This part joins a prosthetic hand to the forearm; we need 1,000 a year. Origin: the hand's axis, at the plane where the palm begins; z up, y to the back of the hand.

Below, a 55 mm forearm ends in a ring with a 49 mm spigot, 8 mm high, and two opposite M3 threads 4.5 mm above its shoulder. The shoulder may lie up to 15 mm down. A coaxial plug, M8 × 1 with an 11 mm head, sits on the axis facing the ring; its leads go up.

Above, the palm leaves 42.5 mm of room across. The chassis plate stands on y = 9.4 from z = 0.3, with M3 screws at x ±10, z 4 and x 0, z 10.5. A gearbox sits on z = 7 with M2.5 screws at (-17.5, -3), (-6, -2.6) and (-6, -17.9). A 2 mm screw at (5, -17) is driven upward into the palm shell.

Worst load: 80 N backward, 172 mm up. Sweat.

Nearly everything here is round about one axis, so I turn it from 6061-T6 and then mill and drill it. Nickel protects it from sweat.

The skirt is 55 mm outside and 13 mm high, with a 49 mm bore 10 mm deep over the spigot. Its 3 mm wall takes two countersunk M3 socket screws, sunk so that the heads lie within the curve. A bevel leads from 55 to 49 mm at the top.

Above that, a 42.1 mm spigot enters the palm. It is cut flat at y = 9.4 for the chassis and level at z = 7 for the gearbox. A lug 6.4 mm thick stays standing to z = 14, because the load pries the plate off about its foot: 80 N × 172 mm puts about 1.1 kN into the top screw, which needs that thread depth and height.

The plug's thread and a 5 mm lead hole run up the middle. A 4.5 mm well from below lets a driver reach the shell's screw.

CAD program (CadQuery, mm):

```python
"""Wrist collar."""

import math
import cadquery as cq

SCREW = {1.6: (0.35, 3.0, 1.8), 2: (0.4, 3.8, 2.2), 2.5: (0.45, 4.7, 2.7), 3: (0.5, 5.5, 3.2)}
PITCH = {d: row[0] for d, row in SCREW.items()} | {4: 0.7, 8: 1}
SOCKET_HEAD = 6.7  # of the countersunk socket screw ISO 10642 M3
TUBE_D = 55
COLLAR_H, COLLAR_TOP_D, COLLAR_BEVEL, COLLAR_BORE, COLLAR_DEEP = 13, 49, 5, 49, 10
COLLAR_SCREW_DOWN, COLLAR_SCREW_TURNS = 8.5, (-69, 111)
COAX_THREAD = 8
LEAD_HOLE = 5
SPIGOT_D, SPIGOT_H, LUG_H, LUG_FRONT = 42.1, 7, 14, 3  # the collar's top inside the palm
GEARBOX_SCREWS = [(-17.5, -3), (-6, -2.6), (-6, -17.9)]
DRIVER_HOLE = 4.5
SHELL_FOOT = (5, -17)
SHELL_SCREW_L = 8
SHELL_GRIP = 4.5
CHASSIS_FRONT = 9.4
CHASSIS_SCREWS = [(-10, 4), (10, 4), (0, 10.5)]


def block(x0, x1, y0, y1, z0, z1):
    return cq.Workplane("XY", origin=(x0, y0, z0)).box(x1 - x0, y1 - y0, z1 - z0, centered=False)


def turned(profile):
    """The solid that a half section of (radius, z) corners sweeps about z."""
    return cq.Workplane("XZ").polyline(profile).close().revolve(360, (0, 0, 0), (0, 1, 0))


def drilled(at, along, d, depth, tap=0, sink=0):
    """The solid of a hole from its mouth inward, to be subtracted from a part. tap: length of thread of size d; sink: countersink at the mouth.
    A tapped hole has its major diameter as far as the thread goes."""
    r, core = d / 2, (d - PITCH[d]) / 2 if tap else d / 2
    mouth = [(sink / 2 + 1, -1), (r, sink / 2 - r)] if sink else [(r, 0)]
    step = [(r, tap), (core, tap), (core, depth)] if 0 < tap < depth else [(r, depth)]
    tool = turned([(0, mouth[0][1]), *mouth, *step, (0, depth)])
    return cq.Workplane(obj=tool.val().moved(cq.Plane(at, normal=along).location))


def radial(turn, r, z):
    """A point at radius r, turned from the palm side toward +x, and the way from it to the axis."""
    s, c = math.sin(math.radians(turn)), math.cos(math.radians(turn))
    return (r * s, -r * c, z), (-s, c, 0)


COLLAR_WEB = COLLAR_DEEP - COLLAR_H
COLLAR_PROFILE = [(0, COLLAR_WEB), (COLLAR_BORE / 2, COLLAR_WEB), (COLLAR_BORE / 2, 0.5 - COLLAR_H), (COLLAR_BORE / 2 + 0.5, -COLLAR_H), (TUBE_D / 2 - 0.4, -COLLAR_H), (TUBE_D / 2, 0.4 - COLLAR_H),
                  (TUBE_D / 2, -COLLAR_BEVEL), (COLLAR_TOP_D / 2, 0), (SPIGOT_D / 2, 0), (SPIGOT_D / 2, LUG_H), (0, LUG_H)]
COAX_SEAT = [drilled((0, 0, COLLAR_WEB), (0, 0, 1), COAX_THREAD, 8, tap=6), drilled((0, 0, COLLAR_WEB), (0, 0, 1), LEAD_HOLE, LUG_H - COLLAR_WEB)]
COLLAR_SUNK = 0.25  # so that the heads lie within the collar's curve
COLLAR_SCREWS = [drilled(*radial(turn, TUBE_D / 2, -COLLAR_SCREW_DOWN), SCREW[3][2], (TUBE_D - COLLAR_BORE) / 2 + 1, sink=SOCKET_HEAD + 2 * COLLAR_SUNK) for turn in COLLAR_SCREW_TURNS]
COLLAR_HOLES = [*COLLAR_SCREWS, *(drilled((x, y, SPIGOT_H), (0, 0, -1), 2.5, 7.6, tap=6.6) for x, y in GEARBOX_SCREWS),
                *(drilled((x, CHASSIS_FRONT, z), (0, -1, 0), 3, 8, tap=8 if z > SPIGOT_H else 6.8) for x, z in CHASSIS_SCREWS)]
FOOT_SCREW_Z = SPIGOT_H + SHELL_GRIP - SHELL_SCREW_L
FOOT_SCREW_HOLE = drilled((*SHELL_FOOT, FOOT_SCREW_Z), (0, 0, 1), SCREW[2][2], SPIGOT_H - FOOT_SCREW_Z)
FOOT_SCREW_WELL = drilled((*SHELL_FOOT, COLLAR_WEB), (0, 0, 1), DRIVER_HOLE, FOOT_SCREW_Z - COLLAR_WEB)

collar = (
    turned(COLLAR_PROFILE)
    .cut(block(-30, 30, CHASSIS_FRONT, 30, 0, 20))
    .cut(block(-30, 30, -30, LUG_FRONT, SPIGOT_H, 20))
)
for hole in [*COAX_SEAT, *COLLAR_HOLES, FOOT_SCREW_HOLE, FOOT_SCREW_WELL]:
    collar = collar.cut(hole)

result = collar
```
